- Window through which the operator watches a 2,050 °C melt in a vacuum furnace; 20 a year.
- It lies in a metal pocket of 113 x 407 mm with 8 mm corner radii. The pocket's depth will follow the pane's thickness.
- Datum: the pocket's centre. The clear view is 90 x 384 mm.
- Behind the pane, a 4 mm sealing cord lies in a groove whose outer edge measures 108 x 402 mm. Outside it, a 0.5 mm plastic cushion supports the pane's rim.
- An equal cord presses from the front. The pane must touch no metal.
- Load: full air pressure from outside, 0.101 MPa, whenever the chamber is pumped out. Later, argon at up to 20 kPa pushes outward.
- One face sees the furnace's radiation, while the rim is water-cooled.

Hot in the middle and cooled at its rim, ordinary glass could crack. Quartz glass hardly expands, so it bears that difference, and it is clear enough to watch the melt through. It also lets through glare and infrared that can injure the eyes, and nothing else in the window stops them. So I ask the designer of the frame in front of the pane to fix an infrared filter over its opening, rated for at least 2,050 °C. At 110 x 404 mm, it covers the clear view and 10 mm more on every side. Until it is there, the operator must wear a filter of that rating, and never look with the naked eye.

The thickness follows from the vacuum. The pane spans 108 mm between its cushions, so at 15 mm the stress is 0.75 x 0.101 x (108 / 15)² = 4 MPa. At 10 mm it would be 9 MPa, above the 7 MPa that I allow for quartz. Argon from inside loads it with only a fifth of that pressure.

The outline is 112 x 406 mm, which leaves 0.5 mm to the pocket on every side. The rim then covers about 2 mm of the cushion beyond the cord's groove. The corners have 10 mm radii, larger than the pocket's 8 mm, so they stay about 1.5 mm clear and never touch first. But nothing in the bare pocket centres the pane: the window stands upright, and the pane's 1.5 kg could slide down 0.5 mm on to the steel. So once the cushion is in, the pocket's lower and side walls are lined with PTFE strip, 0.4 mm thick and 15 mm wide. The pane stands on the lower strip, with 0.1 mm of play at each side and 0.6 mm above.

It is cut from polished plate, and only the four edges are ground to size and bevelled. There are no holes or steps where a crack could start. Sharp edges round the two faces could chip, and a chip there could start one, so both are bevelled by 0.5 mm all round; about 1.6 mm of the rim still lies on the cushion.

The model, in build123d, is of the pane alone:

```python
"""Window pane."""

from build123d import *

RIGHT = Vector(1, 0, 0)
UP = Vector(0, 0, 1)
ORIGIN = (0, 0, 0)


def about(middle, half):
    return middle - half, middle + half


def level(points, z):
    return [(x, y, z) for x, y in points]


PANE = (112, 406)
PANE_T = 15
PANE_R = 10
PANE_BEVEL = 0.5
STANDING = (Align.CENTER, Align.CENTER, Align.MIN)
CUT = Mode.SUBTRACT


def on(point, along=UP, across=None):
    """A place whose z points along, and whose x points across."""
    along = Vector(along).normalized()
    return Location(Plane(point, x_dir=across or (UP.cross(along) if abs(along.Z) < 0.999 else RIGHT), z_dir=along))


def block(xs, ys, zs, r=0.0, mode=Mode.ADD):
    """A box between the given limits, its upright edges rounded by r."""
    with BuildSketch(Plane.XY.offset(zs[0])) as plan:
        with Locations((sum(xs) / 2, sum(ys) / 2)):
            Rectangle(abs(xs[1] - xs[0]), abs(ys[1] - ys[0]))
        if r:
            fillet(plan.vertices(), r)
    extrude(plan.sketch, zs[1] - zs[0], dir=UP, mode=mode)


def slab(size, zs, r=0.0, mode=Mode.ADD, at=(0, 0)):
    block(about(at[0], size[0] / 2), about(at[1], size[1] / 2), zs, r, mode)


def boss(d, length, points=(ORIGIN,), along=UP, mode=Mode.ADD):
    with Locations(*[on(p, along) for p in points]):
        Cylinder(d / 2, length, align=STANDING, mode=mode)


def drill(d, depth, points=(ORIGIN,), along=UP):
    boss(d, depth, points, along, CUT)


size = PANE
t = PANE_T
holes = ()
d = 0.0
r = PANE_R

with BuildPart() as piece:
    slab(size, (0, t), r)
    if holes:
        drill(d, t, level(holes, 0))
    edges = piece.edges().group_by(Axis.Z)
    chamfer(edges[0] + edges[-1], PANE_BEVEL)  # round both faces, where sharp glass would chip

result = piece.part
```
